This plate is the base of a slot die coater: it carries a 340 mm stone on six posts and, beside it, a gantry on two rails, and it keeps ink off the electrics below. From the machine's centre, frame pads with M8 threads lie at x ±180, y 0 and ±240, the posts at x -263 and 39, y 0 and ±148, and size 20 rails, 590 mm long with M5 screws at 60 mm, at x 103 and 211 about y 27.5; the film's far edge is 419 mm from the rails' middle, so 1 µm between the rails becomes 3.9 µm there. Bellows over the rails may shed a 40 mL bottle of ink at x 76 and 238, a cable chain at x 263.5 and the motor's plugs at the front need ways down, frame uprights stand at x ±286, and 60 are made a year.

The rails decide how this part is made: any height error between them is nearly four times larger at the film. Both seats, and all holes from above, are milled in one holding. I use cast tooling plate because it holds little stress and stays flat when pockets are cut.

It is 564 x 740 x 25 mm. A 20 mm plate would bend (25 / 20)³ = 1.95 times as much under the gantry. The right edge stays 2 mm from the uprights, so the frame carries the bed only at its six pads. The left rail is pushed against three 6 mm pins, 240 mm apart, which make it straight.

Under each edge of the bellows runs a gutter 10 mm wide, 8 mm deep and 724 mm long. Each holds over 55 mL, more than the bottle, and drains at the front.

Over the electrics the plate is closed except for screw holes and 20 mm holes for leads and hoses. The chain has its own window at the right edge, and the motor's plugs a slot in the front edge.

The model, in CadQuery:

```python
"""Bed."""

import math
import cadquery as cq

UP, DOWN = 1, -1
SIDES = (-1, 1)
LENGTH = 800
DECK_POST_X = (-263, -206, 46)
DECK_POST_Y = 179
DRAIN = (-255, 75)  # the drain hose of the drip tray under the stone goes down here, beside the electrics
CROSS_Y = 322
BED_X, BED_Y, BED_T, BED_R = (-280, 284), 370, 25, 25
BED_POST_Y = (-240, 0, 240)
BED_BOLT_X = 180
VACUUM_HOSE_WAY, STOP_LEAD_WAY = (-130, 255), (-200, -295)  # holes through the bed
DATUM_PIN, DATUM_PIN_PROUD, DATUM_PIN_PITCH = (6, 16), 3.5, 240  # the left rail is pushed against three of them
SENSOR_WAY = (0, -285)
GUTTER_X, GUTTER_W, GUTTER_DEEP, GUTTER_Y = (77, 238), 10, 8, 362  # one under each edge of the bellows; each holds 55 mL
GUTTER_DRAIN_Y = -356
GUTTER_DRAIN_D = 6
GUTTER_PORT_DEEP = 8
MOTOR_POCKET_DEEP, MOTOR_PLUG_SLOT = 8.5, (26, -322)  # the pocket clears the travel motor and its bracket; only the motor's plugs go right through, in front of the electrics
HEAD_X = -112  # centre line of chuck and die
CHUCK_BOLT_X, CHUCK_BOLT_Y = 151, 148
GAS_PORT_D = 9.73
LINE_FILTER_X = -44  # keeps dust off the wet film
LINE_FILTER_Y = 125
LINE_FILTER_FOOT = (40, 12, 4)
LINE_FILTER_HOLE_DX = 15
POST_GRIP = 15
BEARER_X = 67
BEARER_POST_Y = (-340, -110, 110, 340)
TRAVEL = (-215, 175)
AXIS_X, RAIL_DX, RAIL_Y = 157, 54, 27.5
RAIL_WIDTH, RAIL_PITCH, RAIL_COUNT = 20, 60, 10  # profile rail 20, square blocks
TRAVEL_SCREW_THREAD = 510
SUPPORT_EAR = 35
SUPPORT_DX = 23
FIXED_HOLES = (8, 21)
FREE_HOLE = 4
SCREW_Y = -188
MOTOR_Y = -281
MOTOR_BRACKET_T = 12
GANTRY_Y = 47.5
SADDLE = (152, 185, 40)
OVERRUN = 1
BUFFER = 20
STOP_X = 221
STOP_TOE = (12, 10)
STOP_SCREW = (6.5, 6.5)
STOP_Y = [GANTRY_Y + t + s * (SADDLE[1] / 2 + OVERRUN + BUFFER) for s, t in zip(SIDES, TRAVEL)]
SENSOR_Y = (-260, 285, 315)
SENSOR_BRACKET_X = 68
CHAIN_X = 263.5
CHAIN_Y = -17
CHAIN_PITCH = 26
CHAIN_HOLE_DX = 10.5
BRACKET_T = 2
BELLOWS_END_Y = 364
BELLOWS_SCREW_DX = 60
WAY_D = 20
TIE_FLOOR = 1.5
CABLE_BRACKET_T = 3
MOTOR_CABLE_BRACKET = (140, -246)  # it hangs under the bed
STUD_M = 4
PITCH = {4: 0.7, 5: 0.8, 6: 1, 8: 1.25}
TAP_DRILL = {4: 3.3, 5: 4.2, 6: 5, 8: 6.8, GAS_PORT_D: 8.8}
PIN_LEAD_IN = 0.3
MILLED_R = {8: 4.2, 16: 8.5}  # the inside corner that suits each end mill
CLEARANCE = {6: 6.6, 8: 9}
COUNTERBORE = {6: 11, 8: 15}


def grid(xs, ys):
    xs, ys = (v if isinstance(v, (list, tuple)) else [v] for v in (xs, ys))
    return [(x, y) for x in xs for y in ys]


def pair(middle, offset):
    return [middle - offset, middle + offset]


def row(middle, pitch, count):
    return [middle + pitch * (k - (count - 1) / 2) for k in range(count)]


GUTTER_PORTS = grid(GUTTER_X, GUTTER_DRAIN_Y)
CHUCK_POSTS = grid(pair(HEAD_X, CHUCK_BOLT_X), [-CHUCK_BOLT_Y, 0, CHUCK_BOLT_Y])
DECK_POSTS = grid(DECK_POST_X, pair(0, DECK_POST_Y))
BEARER_POSTS = grid(BEARER_X, BEARER_POST_Y)
DATUM_PINS = grid(AXIS_X - RAIL_DX - (RAIL_WIDTH + DATUM_PIN[0]) / 2, row(RAIL_Y, DATUM_PIN_PITCH, 3))

# bolts through the bed: m, way, grip, seats
BED_BOLTS = (8, DOWN, 16, grid(pair(0, BED_BOLT_X), BED_POST_Y))
POST_BOLTS = (6, UP, POST_GRIP, CHUCK_POSTS + BEARER_POSTS + DECK_POSTS)

# bolts into the bed: m, length, way, grip, seats
LINE_FILTER_BOLTS = (4, 12, UP, LINE_FILTER_FOOT[2], grid(pair(LINE_FILTER_X, LINE_FILTER_HOLE_DX), LINE_FILTER_Y))
RAIL_BOLTS = (5, 20, DOWN, 9, grid(pair(AXIS_X, RAIL_DX), row(RAIL_Y, RAIL_PITCH, RAIL_COUNT)))
SUPPORT_BOLTS = (6, 45, DOWN, SUPPORT_EAR, grid(pair(AXIS_X, SUPPORT_DX), [*(SCREW_Y - y for y in FIXED_HOLES), SCREW_Y + TRAVEL_SCREW_THREAD + FREE_HOLE]))
MOTOR_BRACKET_BOLTS = (5, 30, DOWN, 20, grid(pair(AXIS_X, 43), MOTOR_Y + MOTOR_BRACKET_T / 2))
STOP_BOLTS = (6, 25, DOWN, STOP_TOE[1], grid(pair(STOP_X, STOP_SCREW[0]), [y - s * STOP_SCREW[1] for s, y in zip(SIDES, STOP_Y)]))
SENSOR_BOLTS = (4, 10, DOWN, BRACKET_T, [p for y in SENSOR_Y for p in grid(SENSOR_BRACKET_X - 13, pair(y, 6))])
CHAIN_BOLTS = (4, 10, DOWN, 2, grid(pair(CHAIN_X, CHAIN_HOLE_DX), CHAIN_Y + CHAIN_PITCH / 2))
END_BRACKET_BOLTS = (4, 10, DOWN, BRACKET_T, grid(pair(AXIS_X, BELLOWS_SCREW_DX), pair(0, BELLOWS_END_Y - 10)))
CABLE_BRACKET_BOLTS = (4, 8, UP, CABLE_BRACKET_T, grid(MOTOR_CABLE_BRACKET[0] - 15, pair(MOTOR_CABLE_BRACKET[1], 6)))
TIES_UNDER = {
    "drive tie": (140, -115),
    "lift tie": (124, 0),
    "USB tie": (-150, -280),
    "gas tie 1": (LINE_FILTER_X, 0),
    "gas tie 2": (60, -55),
    "chain tie": (195, -55),
}
TIES_ON_TOP = {
    "stop tie": (STOP_LEAD_WAY[0], STOP_LEAD_WAY[1] + 25),
    **{f"sensor tie {k}": (0, y) for k, y in enumerate(row(0, -210, 3), 1)},
}
TIE_BOLTS = [(4, 8, way, TIE_FLOOR, list(ties.values())) for way, ties in ((UP, TIES_UNDER), (DOWN, TIES_ON_TOP))]


def drill(body, points, way, d, depth):
    """Holes that go down from the top of the bed or up from its underside."""
    start = 0 if way == DOWN else -BED_T
    return body.cut(cq.Workplane("XY", origin=(0, 0, start)).pushPoints(points).circle(d / 2).extrude(way * depth))


def tap(body, points, way, m, depth):
    """Tapped holes, with the core drilled two pitches deeper."""
    body = drill(body, points, way, m, depth)
    return drill(body, points, way, TAP_DRILL[m], depth + 2 * PITCH[m])


def thread_depth(m, length, grip):
    return math.ceil(length - grip + 1.5 * PITCH[m])


def oblong(x, y, r, depth):
    """A block with rounded corners, from the top of the bed down."""
    (x0, x1), (y0, y1) = x, y
    block = cq.Workplane("XY").box(x1 - x0, y1 - y0, depth, centered=False).edges("|Z").fillet(r)
    return block.translate((x0, y0, -depth))


CHAIN_WINDOW_X, CHAIN_WINDOW_Y = pair(CHAIN_X, 16), (CHAIN_Y + CHAIN_PITCH, CHAIN_Y + 115)
BED_WAYS = [DRAIN, VACUUM_HOSE_WAY, SENSOR_WAY, STOP_LEAD_WAY]
BED_BORED = (BED_BOLTS, POST_BOLTS)
BED_TAPPED = (RAIL_BOLTS, SUPPORT_BOLTS, MOTOR_BRACKET_BOLTS, STOP_BOLTS, SENSOR_BOLTS, CHAIN_BOLTS, END_BRACKET_BOLTS, LINE_FILTER_BOLTS, CABLE_BRACKET_BOLTS, *TIE_BOLTS)
BED_EARTH = (-110, -CROSS_Y)
EARTH_DEEP = 10
EYE_M, EYES = 8, grid(pair(0, 255), pair(0, 300))  # for lifting eyes

bed = oblong(BED_X, pair(0, BED_Y), BED_R, BED_T)
bed = bed.cut(oblong(pair(AXIS_X, MOTOR_PLUG_SLOT[0] / 2), (-LENGTH / 2, MOTOR_PLUG_SLOT[1]), MILLED_R[16], BED_T))
bed = bed.cut(oblong(CHAIN_WINDOW_X, CHAIN_WINDOW_Y, MILLED_R[16], BED_T))
bed = drill(bed, BED_WAYS, DOWN, WAY_D, BED_T)
bed = bed.cut(oblong(pair(AXIS_X, 36), (-LENGTH / 2, MOTOR_Y + MOTOR_BRACKET_T + 9), MILLED_R[16], MOTOR_POCKET_DEEP))
for x in GUTTER_X:
    bed = bed.cut(oblong(pair(x, GUTTER_W / 2), pair(0, GUTTER_Y), MILLED_R[8], GUTTER_DEEP))
for d, deep in ((GAS_PORT_D, GUTTER_PORT_DEEP), (TAP_DRILL[GAS_PORT_D], GUTTER_PORT_DEEP + 2), (GUTTER_DRAIN_D, BED_T)):  # G1/8 ports
    bed = drill(bed, GUTTER_PORTS, UP, d, deep)
for m, way, grip, seats in BED_BORED:
    bed = drill(bed, seats, way, CLEARANCE[m], BED_T)
    bed = drill(bed, seats, way, COUNTERBORE[m], BED_T - grip)
for m, length, way, grip, seats in BED_TAPPED:
    bed = tap(bed, seats, way, m, thread_depth(m, length, grip))
bed = drill(bed, DATUM_PINS, DOWN, DATUM_PIN[0], DATUM_PIN[1] - DATUM_PIN_PROUD)
lead_in = cq.Solid.makeCone(DATUM_PIN[0] / 2 + PIN_LEAD_IN, DATUM_PIN[0] / 2, PIN_LEAD_IN, cq.Vector(0, 0, 0), cq.Vector(0, 0, -1))
bed = bed.cut(cq.Workplane("XY").pushPoints(DATUM_PINS).eachpoint(lambda loc: lead_in.moved(loc)))
bed = tap(bed, EYES, DOWN, EYE_M, BED_T)
bed = tap(bed, [BED_EARTH], UP, STUD_M, EARTH_DEEP)

result = bed
```
